- Holds a lock in a cabinet door by pressing on the back of the sheet, on both long sides of a 29 mm wide cut-out.
- Datum: the lock's front face, and the axis of its M4 clamp screw.
- The back of the door is 5.5 to 7.5 mm deep, for sheet of 1 to 3 mm.
- The lock's body between the bracket's sides is 28.6 mm wide. The screw's boss ends 22 mm deep.
- Deeper parts of the lock leave a gap along its length from 11.1 mm on one side of the screw to 11.6 mm on the other.
- The screw, tightened to 1 N m, pulls 1.25 kN through a stiff steel washer, 24.5 mm across the lock and 17 mm along it.
- Indoors, behind the seal; 100,000 a year.

The bracket must straddle the body and reach the door on both sides, so it is a U with its edges turned out, made from 2 mm S355 in a progressive die and zinc plated.

The web is 20.4 mm long to fit the gap between the deeper parts. The sides widen to 65 mm above it, which spreads the clamping along the door. They stand 29 mm apart inside, 0.2 mm clear of the body each side, and the lips span 40.4 mm.

The web lies 24 mm deep on a 2.5 mm door. On a 1 mm door it still has 0.5 mm before it meets the boss.

Half the pull, 625 N, acts 6.9 mm from the washer's edge: 4310 N mm / 13.6 mm3 = 317 MPa, against a yield of 355. At the screw's hole only 16.1 mm of width is left, and the same moment gives about 400 MPa. The web may take a slight set there, so the screw's torque must be limited to the 1 N m that gives this pull. Inside bend radii are 1.6 mm.

CAD program (FreeCAD, mm):

```python
"""Bracket. z = 0 is the lock's front face and depths run towards -z; the screw's axis is at x = 8.7, y = 0."""

import FreeCAD as App
import Part
from FreeCAD import Vector

FLANGE_L = 107.4
BACK = -3.5
BOSS_X = 8.7
GASKET_T = 1
DOOR_T = 2.5
BRACKET_T, BRACKET_R, BRACKET_W, BRACKET_SPAN = 2, 1.6, 33, 40.4
BRACKET_X, WEB_L = (-22.8, 42.2), 20.4
BRACKET_TOP, WING_BOTTOM, BRACKET_BOTTOM = BACK - GASKET_T - DOOR_T, -16.6, -26
WING_R, LIP_R, WEB_HOLE = 2.5, 1.8, 4.3


def edges_along(shape, axis):
    """The straight edges of a shape that run parallel to an axis."""
    return [
        e for e in shape.Edges
        if isinstance(e.Curve, Part.Line) and e.Curve.Direction.cross(axis).Length < 1e-6
    ]


def bracket_side(bottom):
    """The bracket seen from its side: a narrow web under two long wings."""
    x0, x1 = BRACKET_X
    web0, web1 = BOSS_X - WEB_L / 2, BOSS_X + WEB_L / 2
    points = [
        (x0, 0), (x0, WING_BOTTOM), (web0, WING_BOTTOM), (web0, bottom),
        (web1, bottom), (web1, WING_BOTTOM), (x1, WING_BOTTOM), (x1, 0),
    ]
    outline = Part.makePolygon([Vector(px, -BRACKET_SPAN, pz) for px, pz in points + points[:1]])
    side = Part.Face(outline).extrude(Vector(0, 2 * BRACKET_SPAN, 0))
    corners = [
        e for e in edges_along(side, Vector(0, 1, 0))
        if abs(e.CenterOfMass.z - WING_BOTTOM) < 0.01
    ]
    return side.makeFillet(WING_R, corners)


y, top, bottom = (BRACKET_W - BRACKET_T) / 2, BRACKET_TOP - BRACKET_T / 2, BRACKET_BOTTOM + BRACKET_T / 2
end, t = BRACKET_SPAN / 2, BRACKET_T / 2

# hat section, sharp at first
points = [
    (-end, top + t), (-y + t, top + t), (-y + t, bottom + t),
    (y - t, bottom + t), (y - t, top + t), (end, top + t),
    (end, top - t), (y + t, top - t), (y + t, bottom - t),
    (-y - t, bottom - t), (-y - t, top - t), (-end, top - t),
]
outline = Part.makePolygon([Vector(-FLANGE_L / 2, py, pz) for py, pz in points + points[:1]])
hat = Part.Face(outline).extrude(Vector(FLANGE_L, 0, 0))

# inside of the bends, then outside
inside = [
    e for e in edges_along(hat, Vector(1, 0, 0))
    if abs(e.CenterOfMass.y) < end - 0.1 and bottom < e.CenterOfMass.z < top
]
hat = hat.makeFillet(BRACKET_R, inside)
outside = [
    e for e in edges_along(hat, Vector(1, 0, 0))
    if abs(e.CenterOfMass.y) < end - 0.1 and not bottom < e.CenterOfMass.z < top
]
hat = hat.makeFillet(BRACKET_R + BRACKET_T, outside)

bracket = hat.common(bracket_side(BRACKET_BOTTOM - 1)).removeSplitter()
lips = [e for e in edges_along(bracket, Vector(0, 0, 1)) if abs(e.CenterOfMass.y) > end - 0.1]
bracket = bracket.makeFillet(LIP_R, lips)

web_hole = Part.makeCylinder(WEB_HOLE / 2, BRACKET_T + 2, Vector(BOSS_X, 0, BRACKET_BOTTOM - 1))

result = bracket.cut(web_hole)
Part.show(result)
```
